- Carries the coil that senses a magnet flying through a guide tube, and sets the coil's height.
- Datum: upper face of the tube's flange, on the tube's axis.
- Tube with its sleeve: 9.2 mm across. Flange: 15.45 mm.
- Coil: 600 turns of 0.056 mm wire, 4 mm high, up to 12.2 mm across, with its middle 2.8 mm above the datum.
- A clamping collar presses down 0.8 mm above the datum, between diameters 13.8 and 15.5 mm. Above that its bore is 13.8 mm.
- Two terminal pins, 0.65 mm in diameter and 4.5 mm long, take the winding's ends and must be reachable from above.
- Up to 100 N passes through the clamped area.
- It must not carry eddy currents.
- 1,200 a year.

An insulating plastic is needed beside the moving magnet. PA6 can be turned from rod, then drilled and slotted, which spares a mould for a simple round part at 1,200 a year.

The foot is 15.4 mm across and 0.8 mm thick. Clamped on the flange, it puts the winding space from 2 mm below to 2 mm above the required mid-plane without any adjustment. At 100 N the clamped ring sees about 2.7 MPa.

The bore is 9.3 mm, an easy slide over the sleeve. A core of 10.5 mm leaves a 0.6 mm wall and 0.85 mm of depth for the wire. The upper cheek, 13.4 mm across, stands above the winding and still passes the collar. It is 2 mm thick to grip the pins, which press into 0.6 mm holes. A 1 mm slot between them, cut down to the core's diameter, lets both wire ends out.

The part in FreeCAD (millimetres):

```python
"""Bobbin. Its foot sets the coil's height. Both ends of the winding pass the slot and are soldered round the pins.
z = 0 is the coil's middle, 2.8 mm above the datum on the flange."""

from math import cos, radians, sin
import FreeCAD as App
import Part
from FreeCAD import Vector

COIL_H = 4
COIL_ID = 10.5
BOBBIN_BORE, FOOT_D, FOOT_T, CHEEK_D, CHEEK_T, LEAD_SLOT = 9.3, 15.4, 0.8, 13.4, 2, 1
PIN_HOLE = 0.6
PIN_CIRCLE = 5.7
LEAD_ANGLE = 135
PIN_SPREAD = 18
PINS = [(PIN_CIRCLE * cos(radians(a)), PIN_CIRCLE * sin(radians(a))) for a in (LEAD_ANGLE - PIN_SPREAD, LEAD_ANGLE + PIN_SPREAD)]


def section(*corners):
    """The half section of a round piece, from corners (diameter, z)."""
    points = [Vector(d / 2, 0, z) for d, z in corners]
    return Part.Face(Part.makePolygon(points + points[:1]))


half, top = COIL_H / 2, COIL_H / 2 + CHEEK_T
bobbin = section((BOBBIN_BORE, -half - FOOT_T), (FOOT_D, -half - FOOT_T), (FOOT_D, -half), (COIL_ID, -half), (COIL_ID, half),
                 (CHEEK_D, half), (CHEEK_D, top), (BOBBIN_BORE, top)).revolve(Vector(0, 0, 0), Vector(0, 0, 1), 360)

pin_holes = [Part.makeCylinder(PIN_HOLE / 2, CHEEK_T, Vector(x, y, half)) for x, y in PINS]

# The slot has a round inner end and runs out through the cheek's rim
r = LEAD_SLOT / 2
inner, outer = COIL_ID / 2, CHEEK_D / 2 + 1
a, b = Vector(inner + r, r, half), Vector(inner + r, -r, half)
c, d = Vector(outer, -r, half), Vector(outer, r, half)
outline = Part.Wire([
    Part.Arc(a, Vector(inner, 0, half), b).toShape(),
    Part.LineSegment(b, c).toShape(),
    Part.LineSegment(c, d).toShape(),
    Part.LineSegment(d, a).toShape(),
])
slot = Part.Face(outline).extrude(Vector(0, 0, CHEEK_T))
slot.rotate(Vector(0, 0, 0), Vector(0, 0, 1), LEAD_ANGLE)

result = bobbin.cut(pin_holes + [slot]).removeSplitter()
Part.show(result)
```
